Rain must stay off the avionics of a cargo drone, and the hood over them also carries its aerials. Datum is the hood's foot, at the deck's centre. The deck is an octagon, 610 mm across with 55 mm corner cuts, and its foam seal ends 303 mm out. Eight blocks inside the foot hold the hood. Leads coil up to 115 mm high within. On the roof sit a 254 mm light ring and cap, held by four M4 screws at 95 mm radius, and a compass with M3 screws at ±25 mm; their leads enter at the centre and 58 mm behind it. Two whips with 16 mm bases belong at the sides, two stubs with 24 mm bases, which taper to 18 mm where they seat, at the front corners, all upright on M8 studs. The roof's load is about 0.5 kg, at 2.5 g. Sun and rain are constant; 60 are needed yearly.

A large thin shell at 60 a year suits thermoforming: one raised tool, no matching half. ASA stands sun and rain, and is painted. The wall is drawn 2.4 mm thick. The shell has about 1.35 times the area of its foot, so the sheet must start at 3.2 mm to keep about 2.4 mm on average; the flanks come out thinner than the roof.

The shell is 138 mm high and curves in from 303 mm half width at the foot to a flat roof 270 mm across, just enough for the 254 mm ring. Its sides lean at least 18° at the foot, which helps it off the tool.

The curved flanks give the aerials no level ground, so each gets a flat seat sunk into the shell, 52 mm up for the whips and 44 mm for the stubs. The seats' walls have 10° of draft and rounded edges. They are 34 and 44 mm across, but the flank cuts them off on the outer side, 9.5 and 10.1 mm from the studs' centres. The whips' 16 mm and the stubs' 18 mm seating faces still lie wholly on the flat, with 1.5 and 1.1 mm to spare.

Two round ribs with a bar between them run up the nose. The ribs' lower ends undercut the tool by 0.8 mm, little enough for the flank to spring over as the shell is lifted off. All holes are drilled in a jig after the foot is trimmed.

CAD program (build123d, mm):

```python
"""Canopy."""

import math
from build123d import *

CUT = Mode.SUBTRACT
SIDES = (1, -1)
CLEAR = {3: 3.4, 4: 4.5, 5: 5.5, 6: 6.6, 8: 9}  # ISO 273 clearance holes
LEAD_IN = 0.5
DECK = 610
CANOPY_H, CANOPY_T, CANOPY_DRAFT = 138, 2.4, 10
SIDE_VAULT, CORNER_VAULT = (303, 135, 205), (390, 176, 255)  # half width at the foot and at the top, radius
BEAD_X, BEAD_R, BEAD_H, BEAD_RISES = 44, 15, 5, (34, 52, 71)  # the rises are angles up the vault
WHIP_X = 266
WHIP_SEAT = 52
WHIP_SEAT_R = 17
STUB_R = 350
STUB_SEAT = 44
STUB_SEAT_R = 22
AERIAL_HOLE = 8.5
CAP_SCREW_R = 95
COMPASS_SCREW, ROOF_LEAD_Y, ROOF_LEAD_D = 25, 58, 10
SIDE = Plane.XZ  # sketches on it read x to the right and z up, and rise toward -y


def discs(points, d, plane=Plane.XY):
    with BuildSketch(plane) as sketch:
        with Locations(*points):
            Circle(d / 2)
    return sketch.sketch


def drill(points, d, plane=Plane.XY, depth=None):
    """Holes square to a plane: right through, or from the plane down to a depth."""
    extrude(discs(points, d, plane), amount=-depth if depth else 1000, both=not depth, mode=CUT)


def circle_of(count, radius, first=0):
    return [(radius * math.cos(math.radians(first + 360 * k / count)), radius * math.sin(math.radians(first + 360 * k / count))) for k in range(count)]


CAP_SCREWS = circle_of(4, CAP_SCREW_R, 45)
WHIPS = [(s * WHIP_X, 0) for s in SIDES]
STUBS = [(s * STUB_R / math.sqrt(2), -STUB_R / math.sqrt(2)) for s in SIDES]
COMPASS_HOLES = [(s * COMPASS_SCREW, 0) for s in SIDES]
ROOF_LEADS = [(0, 0), (0, ROOF_LEAD_Y)]


def vault_centre(sizes):
    foot, top, radius = sizes
    a, b = Vector(foot, 0), Vector(top, CANOPY_H)
    return (a + b) / 2 + (b - a).normalized().rotate(Axis.Z, 90) * math.sqrt(radius**2 - (b - a).length**2 / 4)


def vault(sizes, inset, turn, skirt):
    """The section through two opposite faces of the canopy."""
    centre = vault_centre(sizes)
    with BuildSketch(SIDE.rotated((0, 0, turn))) as sketch:
        with Locations((0, -skirt)):
            Rectangle(2 * centre.X, skirt + CANOPY_H - inset, align=(Align.CENTER, Align.MIN))
        with Locations(*[(s * centre.X, centre.Y) for s in SIDES]):
            Circle(sizes[2] - inset)
        with Locations((0, -skirt)):
            Rectangle(2 * DECK, skirt + CANOPY_H - inset, align=(Align.CENTER, Align.MIN), mode=Mode.INTERSECT)
    return sketch.sketch


def dome(inset, skirt):
    with BuildPart() as part:
        for turn in (0, 90, 45, 135):
            extrude(vault(CORNER_VAULT if turn % 90 else SIDE_VAULT, inset, turn, skirt), amount=DECK, both=True, mode=Mode.INTERSECT if turn else Mode.ADD)
    return part.part


def beads(inset):
    """Two round ribs up the canopy's nose, and a bar between them."""
    centre, reach, r = vault_centre(SIDE_VAULT), SIDE_VAULT[2] + BEAD_H - BEAD_R, BEAD_R - inset
    low, bar, high = (Plane((0, -centre.X, centre.Y)).rotated((-rise, 0, 0)) * Pos(0, -reach, 0) for rise in BEAD_RISES)
    with BuildPart() as part:
        for s in SIDES:
            with BuildSketch(Plane(low * Pos(s * BEAD_X, 0, 0))) as section:
                Circle(r)
            revolve(section.sketch, Axis((0, -centre.X, centre.Y), (-1, 0, 0)), BEAD_RISES[2] - BEAD_RISES[0])
            for end, way in ((low, -1), (high, 1)):
                with Locations(end * Pos(s * BEAD_X, 0, 0) * Rot(90 - 90 * way, 0, 0)):
                    Sphere(r, 0, 90, align=(Align.CENTER, Align.CENTER, Align.MIN))
        with Locations(bar * Rot(0, 90, 0)):
            Cylinder(r - LEAD_IN, 2 * BEAD_X)
    return part.part


def canopy_form(inset, skirt):
    """The canopy as a solid, set in from its outer face and carried on below its foot."""
    lean, body, ribs = math.radians(CANOPY_DRAFT), dome(inset, skirt), beads(inset)
    with BuildPart() as part:
        add(body)
        add(ribs)
        for spots, z, r in ((STUBS, STUB_SEAT, STUB_SEAT_R), (WHIPS, WHIP_SEAT, WHIP_SEAT_R)):
            floor = r + inset * math.tan(math.pi / 4 - lean / 2)
            with Locations(*[Location((x, y, z - inset), math.degrees(math.atan2(y, x))) for x, y in spots]):
                Cone(floor, floor + CANOPY_H * math.tan(lean), CANOPY_H, align=(Align.CENTER, Align.CENTER, Align.MIN), mode=CUT)
        if not inset:
            seats = part.faces().filter_by(GeomType.CONE) + part.faces().filter_by(Plane.XY).filter_by_position(Axis.Z, STUB_SEAT - 1, WHIP_SEAT + 1)
            fillet(seats.edges().filter_by(GeomType.CIRCLE, reverse=True), CANOPY_T)
    return part.part


outside, inside = canopy_form(0, 0), canopy_form(CANOPY_T, 5)
with BuildPart() as part:
    add(outside)
    add(inside, mode=CUT)
    drill(CAP_SCREWS, CLEAR[4])
    drill(WHIPS + STUBS, AERIAL_HOLE)
    drill(COMPASS_HOLES, CLEAR[3])
    drill(ROOF_LEADS, ROOF_LEAD_D)

result = part.part
```
